- Carries the interlock switch that tells a control cabinet whether its door is shut.
- Datum: the shut door's inner face, distances into the cabinet; and the side wall's inner face.
- Switch: M12 x 1 neck, 18 mm long, pointing at the door, with a 14 mm nut. Its body, 28 mm high, 18 mm wide and 34 mm long, seats 30.1 mm behind the door. Its axis is 37.2 mm from the wall, clear of the door's gasket.
- Wall: two M6 studs, one 20 mm above the other, 47.1 mm behind the door. Each has a flat head 1.2 mm thick on the wall and 12 mm of thread.
- Room: the wall's front rim reaches back to 22 mm behind the door.
- Motion: the door pushes the plunger in by up to 5 mm against its spring, at every closing.
- Dry; wires run close by. 60 a year.

The switch looks at the door while its studs stand on the side wall, so a plain right angle joins the two. It is laser-cut from 1.9 mm galvanised sheet and bent once. No paint is needed inside a dry cabinet, and tumbling takes off the edges that could cut a wire.

The leg faces the door and is 52 mm high. Its 12.5 mm hole sits 36 mm up, which with the 1.2 mm stud heads gives the 37.2 mm asked. The leg's front is 28.2 mm behind the door, so it passes 6 mm behind the wall's rim.

The foot points away from the door, under the switch. The body's side is 25 mm above it, and the 12 mm studs leave 15 mm free there. The bracket is nutted on first, then the switch goes in.

Both legs are 40 mm wide, 6 mm more than the switch's body on each side. The 7.5 mm stud holes give 0.75 mm each way to set the switch square to the door.

CAD program (OpenSCAD, mm):

```openscad
// Switch bracket, drawn lying on its foot; in the cabinet the foot stands on the side wall.
// z = 0 is the foot's underside, on the stud heads 1.2 mm off the wall; z points into the cabinet.
// x = 0 is the leg's rear face, 30.1 mm behind the shut door; x points at the door, and y is vertical.

$fn = 96;

SHEET = 1.9;
BEND_R = 1.9;
SWITCH_REACH = 36;
BRACKET_W = 40;
BRACKET_FOOT = 28;
BRACKET_LEG = 52;
BRACKET_BACK = 17;
BRACKET_PITCH = 20;
BRACKET_HOLE = 12.5;
STUD_CLEAR = 7.5;
eps = 0.01;

function arc(centre, radius, from, to, steps = $fn / 4) =
    [for (i = [0 : steps])
        let (a = from + (to - from) * i / steps)
        centre + radius * [cos(a), sin(a)]];

// The section of the bent sheet: foot along x, leg along y.
module folded(thickness = SHEET, radius = BEND_R) {
    centre = [-radius, thickness + radius];
    polygon(concat(
        [[-BRACKET_FOOT, 0]],
        arc(centre, radius + thickness, -90, 0),
        [[thickness, BRACKET_LEG], [0, BRACKET_LEG]],
        arc(centre, radius, 0, -90),
        [[-BRACKET_FOOT, thickness]]
    ));
}

BRACKET_STUDS = [for (side = [-1, 1]) [-BRACKET_BACK, side * BRACKET_PITCH / 2]];

difference() {
    rotate([90, 0, 0])
        linear_extrude(height = BRACKET_W, center = true)
            folded();

    // Stud holes in the foot
    for (place = BRACKET_STUDS)
        translate([place[0], place[1], -eps])
            cylinder(d = STUD_CLEAR, h = SHEET + 2 * eps);

    // Switch hole in the leg
    translate([-eps, 0, SWITCH_REACH])
        rotate([90, 0, 90])
            cylinder(d = BRACKET_HOLE, h = SHEET + 2 * eps);
}
```
